An air slide has two pistons side by side, and only one carries a magnet for the switches. On the other rod this part fills the magnet's place, so that both pistons sit level.
- Length between rod shoulder and piston: 4 mm.
- An M4 stud passes through it.
- The rod's shoulder is flat out to 5.36 mm diameter.
- A soft bumper, 10 mm across, leans on its front face.
- The piston, 11.9 mm across, screws up against its rear face with 0.5 N m, about 625 N.
- Cylinder bore: 12 mm. The piston does the guiding.
- Air thrust: 79 N.
- One in each slide, 3,000 a year.

The rod's small shoulder settles the material. The 4.1 mm bore is broken to 4.7 mm at the front, so only 5.2 mm² bears on the shoulder. Clamping and thrust together make 704/5.2 = 135 MPa. Acetal would crush at half of that; 6061-T6 holds it.

The outside is 11.4 mm. That backs the whole 10 mm bumper, and stays 0.25 mm a side inside the piston's diameter. An M4 thread can measure as little as 3.84 mm outside, so in its 4.1 mm bore the spacer can sit 0.13 mm off centre. That still leaves it 0.12 mm inside the piston's edge, whereas an 11.8 mm spacer could stand 0.08 mm proud of the piston and rub the cylinder first.

It is a plain ring, turned from bar. It is left uncoated, since it sits in greased, filtered air.

CAD program (FreeCAD, mm):

```python
"""Piston spacer."""

import FreeCAD as App
import Part
from FreeCAD import Vector

EDGE = 0.3  # broken edges and hole mouths
HOLDER_D = 11.4  # stays inside the piston's edge, even off centre on the stud
HOLDER_L = 4
HOLDER_BORE = 4.1


def half_section(*points):
    """The section of a round piece, as (diameter, z)."""
    corners = [Vector(d / 2, 0, z) for d, z in points]
    return Part.Face(Part.makePolygon(corners + corners[:1]))


section = half_section((HOLDER_BORE, EDGE), (HOLDER_BORE + 2 * EDGE, 0), (HOLDER_D, 0), (HOLDER_D, HOLDER_L - EDGE), (HOLDER_D - 2 * EDGE, HOLDER_L), (HOLDER_BORE, HOLDER_L))
spacer = section.revolve(Vector(0, 0, 0), Vector(0, 0, 1), 360)

result = spacer
Part.show(result)
```
